- Job: the movable front half of a round robot vacuum's side wall. It reports contact and carries a sensor pane and a soft strip.
- Datum: floor under the robot's centre; x points rearward, z up.
- Fixed body: side wall radius 162.5 at z 25 and 161.9 at z 79.4, starting at x 4. Top disc radius 141, on a roof of radius 141.4 up to z 77.5. Supporting ledge radius 150.3, top at z 75.9.
- Motion: 4 mm rearward, 1.3° yaw.
- Pane: 2 thick, z 37.5 to 67, ±82.5° from the nose. Five sensors look out at 0°, ±26° and ±52°, z 44 to 60.
- Soft strip: z 27 to 34, ±83°, set in 1 mm.
- Retaining strip below: top at z 27, six 2.2 mm screws on radius 157.4 at ±12.5°, ±54° and ±76°.
- Springs: 6 mm diameter, y ±23, z 45.1, front ends at x −155.5; up to 1.5 N each.
- Switch plungers: y ±42, z 44.9, tips at x −150.2.
- Sensor rail under springs and switches: outer radius 150.5, z 40 to 42.
- Visible and white; no painting. 100,000 a year.

The piece is seen, knocked and never painted, so it is moulded in white ABS.

The pane sets the wall. A 2 mm recess would cut right through a 2 mm wall, so the wall is 3.2 mm and 1.2 mm remains behind the pane. The five apertures go through that remainder. The strip's groove leaves about 2.3 mm.

The top lip reaches in to radius 146 and lies over the ledge. It leaves 4.6 mm to the roof's edge, so 0.6 mm remains at full travel. The ends stop at least 3 mm ahead of the centre, which leaves 7 mm to the body and 3 mm after a straight push.

Ribs hanging from the lip form the spring pockets. Two more are the strikers, 0.3 mm from the plungers. Six bosses with 1.75 mm pilots take the retaining strip's screws.

The pockets' side ribs end at x −153.8, which keeps them 0.6 mm from the ledge at full travel. If they were 0.5 mm longer, the inner one would clear it by only 0.1 mm, less than a moulding's tolerance. Pocket ribs and strikers are 1.4 mm thick where they meet a lip of about 2.4 mm, and 0.7 mm at their feet; at 2 or 3 mm they would show as sink marks on the white top.

A front slide forms the recesses and apertures, and a rear slide forms the ends. The core draws downward, but the six screw bosses stand 4.1 mm in its way, so six lifters form the wall above them and move inward by at least 4.5 mm.

The part in CadQuery (millimetres):

```python
"""Bumper."""

from math import cos, degrees, radians, sin, sqrt

import cadquery as cq

DRAFT = 0.6
ROOT = 0.5
RADIUS, HEIGHT, SKIRT_Z = 162.5, 80, 25
TOP_RADIUS = 161.9
RIM = [(TOP_RADIUS, 79.4), (161.3, HEIGHT), (159.6, HEIGHT)]  # raised lip
DISH = [(155.5, 78.5), (150, 78.8)]
BUMPER_END = -3
LIP_R = 146
LIP = [(LIP_R + 0.4, 79.3), (LIP_R, 78.9)]
WINDOW_Z, WINDOW_ARC, WINDOW_T = (37.5, 67), 82.5, 2
BUFFER_Z, BUFFER_ARC = (27, 34), 83
SMALL_PILOT = 1.7
BUMPER_IN = 159.3
STRIP_Z = 27
STRIP_SCREW_R = 157.4
STRIP_ANGLES = (-76, -54, -12.5, 12.5, 54, 76)  # the middle screws stand in line with the retaining strip's front tongues, the bumper's stops, which take a knock
RAIL_Z = 40
EYE_ANGLES = (-52, -26, 0, 26, 52)
BUMP_SPRING_Y, BUMP_SPRING_Z, BUMP_SPRING_X = 23, 45.1, (-155.5, -137)
BUMP_SWITCH_Y = 42
STRIKER_X = -150.5
RIB_T = 1.4  # pocket ribs and strikers at the lip; thicker ones would leave sink marks on the top


def polar(r, angle):
    return r * cos(radians(angle)), r * sin(radians(angle))


def skin(z):
    """The side wall's radius at a height."""
    return RADIUS - (RADIUS - TOP_RADIUS) * (z - SKIRT_Z) / (RIM[0][1] - SKIRT_Z)


def turn(solid, angle):
    return solid.rotate((0, 0, 0), (0, 0, 1), angle)


def revolved(profile, arc=(0, 360)):
    """A profile of (r, z) revolved about Z, all round or over an arc."""
    solid = cq.Workplane("XZ").polyline(profile).close().revolve(arc[1] - arc[0], (0, 0, 0), (0, 1, 0))
    return turn(solid, arc[0]) if arc[0] else solid


def band(profile, z0, z1, arc):
    """A strip round the nose with half-round ends."""
    r, z = (z1 - z0) / 2 + 0.05, (z0 + z1) / 2
    end = arc - degrees(r / RADIUS)
    horns = (
        cq.Workplane("YZ", origin=(140, 0, 0))
        .moveTo(0, z + r)
        .threePointArc((r, z), (0, z - r))
        .lineTo(0, z - r - 2)
        .lineTo(r + 12, z - r - 2)
        .lineTo(r + 12, z + r + 2)
        .lineTo(0, z + r + 2)
        .close()
        .extrude(35)
    )
    cutter = turn(horns, 180 + end)
    return revolved(profile, (179 - arc, 181 + arc)).cut(cutter).cut(cutter.mirror("XZ"))


def bumper_room():
    room = revolved([(0, SKIRT_Z - 1), (BUMPER_IN, SKIRT_Z - 1), (BUMPER_IN - 0.55, 76), (LIP_R, 76.5), (0, 76.5)])
    return room.edges("%CIRCLE").edges(">>Z[-2]").fillet(ROOT)


def behind_bumper():
    x0, x1 = BUMPER_END - 0.6, 180
    return (
        cq.Workplane("XY", origin=((x0 + x1) / 2, 0, SKIRT_Z - 1))
        .rect(x1 - x0, 360)
        .extrude(HEIGHT - SKIRT_Z + 2, taper=DRAFT)
    )


def aperture(angle):
    """An infrared board looks through this, behind the window"""
    y0, y1 = (BUMPER_IN * sin(radians(angle + s * 4.7)) for s in (-1, 1))
    opening = cq.Sketch().rect(y1 - y0, 16).vertices().fillet(3)
    return cq.Workplane("YZ", origin=(-165, (y0 + y1) / 2, 52)).placeSketch(opening).extrude(90, taper=DRAFT)


def ribs(points, start, end):
    """An upright rib narrowing from start to end, on the left and on the right."""
    rib = cq.Workplane("XY", origin=(0, 0, start)).polyline(points).close().extrude(end - start, taper=DRAFT)
    return rib.mirror("XZ", union=True)


STRIP_BOSS_TOP = STRIP_Z + 6.3

(w0, w1), (b0, b1) = WINDOW_Z, BUFFER_Z
bumper = turn(
    cq.Workplane("XZ")
    .moveTo(LIP_R, SKIRT_Z)
    .lineTo(RADIUS, SKIRT_Z)
    .lineTo(*RIM[0])
    .lineTo(*RIM[1])
    .lineTo(*RIM[2])
    .threePointArc(*DISH)
    .lineTo(*LIP[0])
    .lineTo(*LIP[1])
    .close()
    .revolve(180, (0, 0, 0), (0, 1, 0)),
    90,
)
bumper = bumper.cut(bumper_room()).cut(behind_bumper())
bumper = bumper.cut(
    band(
        [
            (skin(w0) - WINDOW_T + 0.02, w0 - 0.15),
            (166, w0 - 0.7),
            (166, w1 + 0.7),
            (skin(w1) - WINDOW_T + 0.02, w1 + 0.15),
        ],
        w0 - 0.25,
        w1 + 0.25,
        WINDOW_ARC + 0.1,
    )
)
bumper = bumper.cut(
    band(
        [(RADIUS - 1, b0), (166, b0 - 0.5), (166, b1 + 0.5), (RADIUS - 1, b1)],
        b0 - 0.1,
        b1 + 0.1,
        BUFFER_ARC + 0.05,
    )
)
for angle in EYE_ANGLES:
    bumper = bumper.cut(aperture(angle))

# Bosses for the retaining strip, spring pockets and strikers
sloped = revolved([(154, STRIP_Z), (161, STRIP_Z), (161, STRIP_BOSS_TOP + 0.7), (154, STRIP_BOSS_TOP)])
strip_boss = (
    cq.Workplane("XY", origin=(STRIP_SCREW_R, 0, STRIP_BOSS_TOP + 1))
    .moveTo(3, 2.3)
    .lineTo(0, 2.3)
    .threePointArc((-2.3, 0), (0, -2.3))
    .lineTo(3, -2.3)
    .close()
    .extrude(STRIP_Z - STRIP_BOSS_TOP - 1, taper=DRAFT)
)
for angle in STRIP_ANGLES:
    bumper = bumper.union(turn(strip_boss, 180 + angle).intersect(sloped))
bumper = bumper.cut(
    cq.Workplane("XY", origin=(0, 0, STRIP_Z))
    .pushPoints([polar(STRIP_SCREW_R, 180 + a) for a in STRIP_ANGLES])
    .circle((SMALL_PILOT + 0.05) / 2)
    .extrude(5.3, taper=DRAFT)
)

seat, root, top, half = BUMP_SPRING_X[0], BUMPER_IN + 0.3, 76.4, RIB_T / 2
for y in (BUMP_SPRING_Y - 3.2 - half, BUMP_SPRING_Y + 3.2 + half):  # these end clear of the ledge at full travel
    x0, x1 = -sqrt(root**2 - y * y), seat + 1.7
    bumper = bumper.union(
        ribs([(x0, y - half), (x1, y - half), (x1, y + half), (x0, y + half)], top, BUMP_SPRING_Z - 3.5)
    )
y0, y1 = BUMP_SPRING_Y - half, BUMP_SPRING_Y + half
bumper = bumper.union(
    ribs([(-158, y0), (seat + 0.3, y0), (seat + 0.3, y1), (-158, y1)], top, BUMP_SPRING_Z - 3.5)
)
y0, y1, tip = BUMP_SWITCH_Y - half, BUMP_SWITCH_Y + half, STRIKER_X + 0.33
bumper = bumper.union(
    ribs(
        [(-sqrt(root**2 - y0**2), y0), (tip, y0), (tip, y1), (-sqrt(root**2 - y1**2), y1)],
        top,
        RAIL_Z + 2.6,
    )
)

result = bumper
```
